- Carries an alignment table and its services along two rails at 500 mm/s. 30 a year.
- Datum: top face, middle of the four rail carriages; millimetres.
- Below: carriage spacers, M6 at (±120, ±120) ±17.5; nut block, M6 (±47, ±11); scale head, M4 (−175, ±20), its lead at (−150, 245).
- Above: supports at (−120, −120) and every 90° round the middle. In each one's axes: rail 15 wide, M4 (±30, 0), one flank located; its carriage passes 4.3 above the plate.
- Three are driven: bracket M4 (31/51, −60 ±9.5), 8 mm stop pins (−73.5/−10.5, −46), sensor M3 (19.7, 34). The fourth: 5 mm pins (±54.2, 12).
- Behind: ejector M4 (−90, 277/403); junction box M4 (60, 272/408); cover M4 (±178, 250/445); earth M4 (130, 290); chain arm M5 (199, 300/330).
- Each support: 900 N down, 900 N sideways.

Nearly everything screws on from above, so this is a flat plate milled from one side: 6061, 420 x 695 x 18 mm, about 14 kg. Plate on a vacuum table needs no special fixture.

The supports stand over the rail carriages. The 900 N therefore passes almost straight through, and the plate bends little.

The 18 mm thickness leaves room for blind threads. An M4 thread 12 mm deep, with its tap drill 2.1 mm further, stays inside.

The supports' carriages pass only 4.3 mm above the face, right over some of the M6 screws, so these are sunk 8.5 mm. Those of the scale head are sunk 5 mm.

Two 4 mm dowels beside each rail, at (±42, −9.5) in its own axes, touch its flank. The fitter pushes the rail against them and tightens it without measuring. The dowel holes are 0.02 mm undersize for a press fit.

The part in build123d (millimetres):

```python
"""Shuttle plate."""

import math
from build123d import *

UP = (0, 0, 1)
DOWN = (0, 0, -1)
RIGHT = (1, 0, 0)
BACK = (0, 1, 0)
CUT = Mode.SUBTRACT
PITCH = {3: 0.5, 4: 0.7, 5: 0.8, 6: 1, 8: 1.25, 9.73: 0.907, 10: 1.5, 12: 1.75, 16: 2}  # ISO coarse; 9.73 is G1/8
CLEARANCE = {3: 3.4, 4: 4.5, 5: 5.5, 6: 6.6, 8: 9, 10: 11, 12: 13.5}  # ISO 273 medium
COUNTERBORE = {3: 6.5, 4: 8.2, 5: 10.2, 6: 11, 8: 15, 10: 18}  # for ISO 4762 heads
LEAD_IN = 0.5


def pm(value, about=0):
    """Two values, either side of about."""
    return about - value, about + value


def grid(us, vs):
    return [(u, v) for u in us for v in vs]


def row(pitch, count, about=0):
    return [about + pitch * (k - (count - 1) / 2) for k in range(count)]


def ring(circle, count=4, start=45, about=(0, 0)):
    turns = [math.radians(start + 360 * k / count) for k in range(count)]
    return [(about[0] + circle / 2 * math.cos(a), about[1] + circle / 2 * math.sin(a)) for a in turns]


def around(pattern, centres):
    """The pattern repeated about each centre."""
    return [(a + u, b + v) for a, b in centres for u, v in pattern]


def at_z(z, points):
    return [(x, y, z) for x, y in points]


def facing(point, way):
    """The place at point whose z runs along way."""
    return Plane(origin=point, x_dir=BACK if abs(way[0]) > 0.5 else RIGHT, z_dir=way).location


def across(axis, value):
    """The sketch plane square to an axis: x has (y, z), y has (x, z), z has (x, y)."""
    return {"x": Plane.YZ.offset(value), "y": Plane.XZ.offset(-value), "z": Plane.XY.offset(value)}[axis]


def pull(sketch, axis, span, mode):
    extrude(sketch.sketch, amount=abs(span[1] - span[0]), dir={"x": RIGHT, "y": BACK, "z": UP}[axis], mode=mode)


def rounded(axis, span, u, v, r, mode=Mode.ADD):
    """A rectangle with round corners, extruded over span along axis."""
    with BuildSketch(across(axis, min(span))) as sketch:
        with Locations((sum(u) / 2, sum(v) / 2)):
            RectangleRounded(abs(u[1] - u[0]), abs(v[1] - v[0]), r)
    pull(sketch, axis, span, mode)


def pegs(points, way, d, length, mode=Mode.ADD):
    with Locations(*[facing(p, way) for p in points]):
        Cylinder(d / 2, length, align=(Align.CENTER, Align.CENTER, Align.MIN), mode=mode)


def drilled(points, way, d, depth):
    pegs(points, way, d, depth, CUT)


def cleared(points, way, m, depth, sunk=0):
    """Clearance holes for screws of size m, counterbored by sunk."""
    drilled(points, way, CLEARANCE[m], depth)
    if sunk:
        drilled(points, way, COUNTERBORE[m], sunk)


def tapped(points, way, m, depth, blind=True):
    """Threads at their major diameter; under a blind one the tap drill runs three pitches on."""
    drilled(points, way, m, depth)
    if blind:
        drilled(points, way, round(m - PITCH[m] + 0.01, 1), depth + 3 * PITCH[m])


def seat(points, way, d, depth):
    """Bores for bearings, pilots and dowels, each with its lead-in."""
    drilled(points, way, d, depth)
    if d < 8:  # room under the reamer
        drilled(points, way, round(d - 0.2, 1), depth + 1)
    with Locations(*[facing(p, way) for p in points]):
        Cone(d / 2 + LEAD_IN, d / 2, LEAD_IN, align=(Align.CENTER, Align.CENTER, Align.MIN), mode=CUT)


DEVICES = {  # width, height, depth, and places that this plate doesn't use
    "Small drive": (40, 150, 130, grid(row(70, 4, -190), [300])),
    "Large drive": (65, 150, 160, grid(row(95, 3, 150), [300])),
    "Power supply": (97, 159, 30, [(200, 105)]),
    "Mains filter": (55, 85, 45, [(300, 105)]),
    "Computer": (220, 150, 60, [(-220, 290)]),
    "Valve manifold": (170, 90, 60, [(220, 290)]),
    "Pressure regulator": (50, 90, 55, grid((60, 140), [110])),
    "Air service unit": (170, 140, 70, [(-200, 110)]),
}
DEVICE_EAR = 8
SHUTTLE_EARTH = (130, 290)


def device_holes(name):
    w, h = DEVICES[name][:2]
    return grid(pm(w / 2 - 12) if w > 90 else [0], pm(h / 2 + DEVICE_EAR))


def moved(place, points):
    """Points of the plan, taken into the frame that place stands in."""
    return [tuple((place * Pos(*p)).position)[:2] for p in points]


class Sizes:
    def __init__(self, **sizes):
        self.__dict__.update(sizes)


RAIL_25 = Sizes(w=23, high=22, waist=16.6, pitch=60, m=6, screw_l=25, sunk=9, h=40, gap=5.5, wide=48, long=84, steel=58, holes=grid(pm(17.5), pm(17.5)), thread=6, deep=8)
RAIL_15 = Sizes(w=15, high=15, waist=11, pitch=60, m=4, screw_l=20, sunk=5.3, h=28, gap=4.3, wide=34, long=61.4, steel=39.4, holes=grid(pm(13), pm(13)), thread=4, deep=5)
SCREW_10 = Sizes(d=10, lead=2, nut_d=18, nut_l=28, flange=35, flange_t=5, flats=22, holes=grid(pm(11.7), pm(6.75)), m=4, journal=8, journal_l=35, lock=10, end=6,
                 unit=35, unit_t=9, pilot=28, unit_holes=ring(35), unit_m=3, unit_screw_l=16)
SERVO_100 = Sizes(side=40, long=100, flange=5, pilot=30, holes=ring(46), m=4, screw_l=12, shaft=8, shaft_l=25, torque=0.32)
STAGE_DRIVE = Sizes(screw=SCREW_10, motor=SERVO_100, h=24, w=44, top=46, long=66, wall=14, pocket=32, r=7, floor=7, m=4, screw_l=16, feet=grid(pm(9.5), (24, 44)), pins=[], coupling=(20, 28), pinch=(3, 8, 7, 2), coupling_at=26, end_l=9)
DATUM_D, PIN_D, STOP_PIN_D, PIN_PRESS = 4, 5, 8, 0.02  # rails lie against the thin pins; the thick ones stop driven slides
PIN_IN = {DATUM_D: 7, PIN_D: 8, STOP_PIN_D: 14}
BUMPER_D = 14
BUMPER_OFF = 14
SENSOR_SCREW = 15
SENSOR_GAP = 2
SHUTTLE_RAIL_X = 120
BLOCK_Y = 120
SHUTTLE_T = 18
SHUTTLE_X = pm(210)
SHUTTLE_Y = (-210, 485)
SHUTTLE_BLOCKS = grid(pm(SHUTTLE_RAIL_X), pm(BLOCK_Y))
SCALE_X = -175
SCALE_HEAD_SCREWS = grid([0], pm(20))
YOKE_SCREWS = grid(pm(47), pm(11))
CHAIN_END_L = 50
CHAIN_Y = 290
CHAIN_ARM_SCREWS = grid([199], pm(15, CHAIN_Y + CHAIN_END_L / 2))
COVER_X = 165
COVER_SCREWS = grid(pm(COVER_X + 13), (250, 445))
SCALE_WAY = (-150, 245)
EJECTOR_AT, JUNCTION_AT = (-90, 340), (60, 340)
DEVICES.update({"Vacuum ejector": (60, 110, 70, []), "Junction box": (80, 120, 55, []), "Head box": (60, 80, 30, []), "Camera box": (26, 30, 20, []), "Ioniser supply": (24, 30, 30, [])})
SUPPORT_AT, ALIGN, FOLLOW = 120, 19.5, 21  # driven and following slides travel so far each way
SUPPORTS = [Rot(0, 0, 90 * k) * Pos(-SUPPORT_AT, -SUPPORT_AT) for k in range(4)]
STAGE_RAIL_L = 110
SADDLE = 74
STAGE_SCREW_OFF = 60
STAGE_THREAD = (-74, -2)
LUG_T = 10
PIN_OFF = 12
STAGE_DATUM = grid(pm(42), [-(RAIL_15.w + DATUM_D) / 2])
STAGE_BRACKET = Pos(STAGE_THREAD[1] + SCREW_10.unit_t, -STAGE_SCREW_OFF) * Rot(0, 0, -90)
STAGE_SENSOR = Pos(RAIL_15.steel / 2, RAIL_15.wide / 2 + SENSOR_GAP) * Rot(0, 0, 90)  # the carriage's edge passes it in mid-travel


def rail_holes(size, length):
    return row(size.pitch, int((length - 12) // size.pitch) + 1)


def follower_pins():
    return grid(pm(RAIL_15.long / 2 + FOLLOW + PIN_D / 2), [PIN_OFF])


def stop_pins(lug_x, travel, screw_y):
    """Either side of a nut's lug, whose first face stands at lug_x."""
    return grid((lug_x + travel[0] - BUMPER_D / 2, lug_x + LUG_T + travel[1] + BUMPER_D / 2), [screw_y + BUMPER_OFF])


def stage_pins():
    return stop_pins(-SADDLE / 2 - LUG_T, pm(ALIGN), -STAGE_SCREW_OFF)


def sensor_screws(places):
    return [p for place in places for p in moved(place, [(SENSOR_SCREW, 0)])]


def pin_holes(points, way, d):
    seat(points, way, d - PIN_PRESS, PIN_IN[d])


def stage_rail_screws():
    return grid(rail_holes(RAIL_15, STAGE_RAIL_L), [0])


with BuildPart() as plate:
    rounded("z", (-SHUTTLE_T, 0), SHUTTLE_X, SHUTTLE_Y, 10)
    cleared(at_z(0, around(RAIL_25.holes, SHUTTLE_BLOCKS) + YOKE_SCREWS), DOWN, 6, SHUTTLE_T, 8.5)
    cleared(at_z(0, around(SCALE_HEAD_SCREWS, [(SCALE_X, 0)])), DOWN, 4, SHUTTLE_T, 5)
    drilled(at_z(0, [SCALE_WAY]), DOWN, 15, SHUTTLE_T)
    tapped(at_z(0, CHAIN_ARM_SCREWS), DOWN, 5, 11)
    for support in SUPPORTS:
        tapped(at_z(0, moved(support, stage_rail_screws())), DOWN, 4, 12)
        pin_holes(at_z(0, moved(support, STAGE_DATUM)), DOWN, DATUM_D)
    pin_holes(at_z(0, moved(SUPPORTS[3], follower_pins())), DOWN, PIN_D)
    for support in SUPPORTS[:3]:
        pin_holes(at_z(0, moved(support, stage_pins())), DOWN, STOP_PIN_D)
        tapped(at_z(0, moved(support * STAGE_BRACKET, STAGE_DRIVE.feet)), DOWN, 4, 11)
        tapped(at_z(0, sensor_screws([support * STAGE_SENSOR])), DOWN, 3, 8)
    tapped(at_z(0, COVER_SCREWS + [SHUTTLE_EARTH] + around(device_holes("Vacuum ejector"), [EJECTOR_AT]) + around(device_holes("Junction box"), [JUNCTION_AT])), DOWN, 4, 11)

result = plate.part
```
